Subject: support for a cable chain round a robot's neck.

The chain is 81 mm across and loops round the main axis on a radius of 399 mm. As the robot turns, its lower run rolls away and the upper run is left hanging. Your part carries that upper run over 65° to either side of a middle line, and stops it from rubbing on the neck.

Heights are from the underside of the robot's foot. The chain's centre runs at 520 mm. Three cast lugs, 44 mm wide, have their tops at 469 mm, with M8 threads 332 mm from the axis, at the middle line and 48° to either side. A drum encloses everything at 448 mm radius, and the column turns above 578 mm. Below that, a lug turns with it, down to 500 mm and out to 342 mm radius, and so does the chain's end bracket, down to 475 mm between 354 and 444 mm radius. A 10 mm data cable also turns with the column: it leaves the chain's end inward, and its centre crosses 349 mm radius at a height of 522 mm.

The filled chain weighs about 10 kg/m. It must run on and off both ends without catching. One per robot, 300 a year.

Under 10 kg of chain rests here, so 3 mm DC01 is ample. The part is laser-cut and bent, then zinc plated, since paint would wear off under the chain.

The floor runs from 356 to 445 mm radius. It covers the chain's full width, 358.5 to 439.5 mm, and stays 3 mm clear of the drum; the ramps run on straight, so their outer corners come within 1.7 mm of it. Its top is at 472 mm, 7.5 below the chain, which settles onto it only where it sags.

Six tabs, each 44 mm wide, are bent up along the inner rim. Their outer faces are at 349 mm, 9.5 from the chain. They end at 525 mm, just above its centre, so the chain cannot climb over them toward the neck. Separate tabs bend straight, where one continuous curved flange would need forming tools.

The column's lug passes 4 mm inside the tabs, and the chain's end bracket 3 mm above the floor. The data cable does not clear: its underside crosses the tabs at 517 mm, 8 mm below their tops, so they would strike it as the column turns. Lower tabs would let the chain climb, so the tabs keep their height, and the cable's designer is asked to tie it up to the water and air tubes beside it, with its centre at 540 mm or higher where it crosses. Its underside is then at 535 mm or higher, at least 10 mm above the tabs. The robot must not turn until the cable is tied.

Each end is bent down 25° over 35 mm as a ramp for the chain. Three lobes between the tabs carry the 9 mm screw holes.

The model, in CadQuery:

```python
"""Chain shelf. Each end is bent down to a ramp.

The robot's main axis is z, and the middle line is x. z = 0 is the underside of the sheet, 469 above the underside of the robot's foot.
"""

import math
import cadquery as cq


def polar(radius, angle):
    return radius * math.cos(math.radians(angle)), radius * math.sin(math.radians(angle))


CLEAR = {3: 3.4, 4: 4.5, 5: 5.5, 6: 6.6, 8: 9, 10: 11, 12: 13.5, 16: 17.5, 24: 26}
SHELF_SHEET = 3
SHELF_R = (356, 445)
SHELF_HALF = 65
RAMP_LENGTH = 35
RAMP_ANGLE = 25
SHELF_GUIDES, SHELF_GUIDE_R, SHELF_TAB, SHELF_GUIDE_HEIGHT, SHELF_SCREW_R = range(-60, 61, 24), 346, 44, 56, 332
SHELF_SCREWS = (-48, 0, 48)


def bend_section(radius, sheet, leg, back):
    """Section of a flange that stands up from a sheet lying on z = 0, with its outer face at SHELF_GUIDE_R and the sheet toward +r."""
    outer = radius + sheet
    return (
        cq.Workplane("XZ", origin=(SHELF_GUIDE_R, 0, 0))
        .moveTo(outer, sheet)
        .lineTo(back, sheet)
        .lineTo(back, 0)
        .lineTo(outer, 0)
        .tangentArcPoint((0, outer), relative=False)
        .lineTo(0, leg)
        .lineTo(sheet, leg)
        .lineTo(sheet, outer)
        .tangentArcPoint((outer, sheet), relative=False)
        .close()
    )


def shelf_floor():
    """The level part of the chain's shelf, with the tabs for its screws."""
    floor = (
        cq.Workplane("XY")
        .moveTo(*polar(SHELF_R[0], -SHELF_HALF))
        .threePointArc((SHELF_R[0], 0), polar(SHELF_R[0], SHELF_HALF))
        .lineTo(*polar(SHELF_R[1], SHELF_HALF))
        .threePointArc((SHELF_R[1], 0), polar(SHELF_R[1], -SHELF_HALF))
        .close()
        .extrude(SHELF_SHEET)
    )
    tab = (
        cq.Workplane("XY", origin=(SHELF_SCREW_R + 12, 0, 0))
        .rect(52, SHELF_TAB)
        .extrude(SHELF_SHEET)
        .edges("|Z")
        .fillet(8)
        .faces(">Z")
        .workplane(origin=(SHELF_SCREW_R, 0, 0))
        .hole(CLEAR[8])
    )
    for angle in SHELF_SCREWS:
        floor = floor.union(tab.rotate((0, 0, 0), (0, 0, 1), angle))
    return floor


# The ramp's section is drawn about the axis of its bend.
ramp = (
    cq.Workplane("YZ", origin=(SHELF_R[0], 0, -SHELF_SHEET))
    .moveTo(0, 2 * SHELF_SHEET)
    .threePointArc(polar(2 * SHELF_SHEET, 90 - RAMP_ANGLE / 2), polar(2 * SHELF_SHEET, 90 - RAMP_ANGLE))
    .line(*polar(RAMP_LENGTH, -RAMP_ANGLE))
    .line(*polar(-SHELF_SHEET, 90 - RAMP_ANGLE))
    .line(*polar(-RAMP_LENGTH, -RAMP_ANGLE))
    .threePointArc(polar(SHELF_SHEET, 90 - RAMP_ANGLE / 2), (0, SHELF_SHEET))
    .close()
    .extrude(SHELF_R[1] - SHELF_R[0])
    .rotate((0, 0, 0), (0, 0, 1), SHELF_HALF)
)
guide = bend_section(SHELF_SHEET, SHELF_SHEET, SHELF_GUIDE_HEIGHT, 20).extrude(SHELF_TAB / 2, both=True)

shelf = shelf_floor().union(ramp).union(ramp.mirror("XZ"))
for angle in SHELF_GUIDES:
    shelf = shelf.union(guide.rotate((0, 0, 0), (0, 0, 1), angle))

result = shelf
```
